Two identical members tie the left and right drive plates of a small robot together near the floor, one at mid-length and one near the front. The plates' inner faces are 312 mm apart. Each plate is 4 mm thick and has two countersunk M4 holes per member, 13 mm apart fore and aft, 15 mm above the floor.

The top face must lie 20 mm above the floor, because ball ramps stand on it. Measured from the middle to each side, they need M4 threads from above at 45, 90 and 135 mm, and at 24 mm a free passage for an M4 screw coming up from below. Fore and aft, all of these lie midway between the two end screws. Nothing may hang lower than 7 mm above the floor. A ramming robot puts 500 N along the member. Two a year, one design for both places.

Flat bar of 6061, 25 x 10 mm, does this with sawing, drilling and tapping only. With its top at 20 mm its underside is 10 mm off the floor. The end screws fall at half its thickness, which leaves 3 mm of metal above and below each M4 thread. The 25 mm width leaves 4 mm outside the two threads at 13 mm pitch.

The ram load is small for it: at the 4.5 mm holes 205 mm² remain, so 500 N gives 2.4 MPa. Buckling over 312 mm would take more than 14 kN. The end threads are 12 mm deep.

All the vertical holes for both positions are in every bar, so the two are interchangeable. The length matters most, since it sets the distance between the drive plates.

The part in build123d (millimetres):

```python
"""Cross bar, lying along y. The origin is its centre, so the floor is at z = -15."""

import math
from functools import cache
from build123d import *

SIDES = (1, -1)  # left, right
M4 = 4
M4_CORE = 3.3
M4_CLEAR = 4.5
TAP_DEPTH = 12
TAP_RUN_OUT = 3
FRAME_Y = 156  # from the middle to each drive plate's inner face
BAR_W = 25
BAR_H = 10
BAR_END_PITCH, BAR_FOOT_Y, BAR_RAMP_Y, BAR_GUIDE_Y = 13, 24, 45, (90, 135)


def outline(points, radius=0):
    """A polygon with rounded corners."""
    turning = sum(a[0] * b[1] - b[0] * a[1] for a, b in zip(points, points[1:] + points[:1]))
    with BuildSketch() as shape:
        Polygon(*(points if turning > 0 else points[::-1]), align=None)
        if radius:
            fillet(shape.vertices(), radius)
    return shape.sketch


def facing(point, normal, x_dir=None):
    return Location(Plane(point, x_dir=x_dir, z_dir=normal))


@cache
def tapped_hole(depth):
    """M4, with the tap drill's run-out and point."""
    end = depth + TAP_RUN_OUT
    with BuildPart() as hole:
        with BuildSketch(Plane.XZ):
            add(outline([(0, 0), (M4 / 2, 0), (M4 / 2, -depth), (M4_CORE / 2, -depth), (M4_CORE / 2, -end),
                         (0, -end - M4_CORE / 2 / math.tan(math.radians(59)))]))
        revolve(axis=Axis.Z)
    return hole.part


def tap(places, depth=TAP_DEPTH):
    with Locations(*places):
        add(tapped_hole(depth), mode=Mode.SUBTRACT)


BAR_END_THREADS = [facing((a * BAR_END_PITCH / 2, s * FRAME_Y, 0), (0, s, 0)) for a in SIDES for s in SIDES]


@cache
def make_cross_bar():
    with BuildPart() as bar:
        Box(BAR_W, 2 * FRAME_Y, BAR_H)
        tap(BAR_END_THREADS)
        with Locations(*[(0, s * BAR_FOOT_Y) for s in SIDES]):
            Hole(M4_CLEAR / 2)
        with Locations(*[(0, s * y) for y in (BAR_RAMP_Y, *BAR_GUIDE_Y) for s in SIDES]):
            Hole(M4 / 2)
    return bar.part


result = make_cross_bar()
```
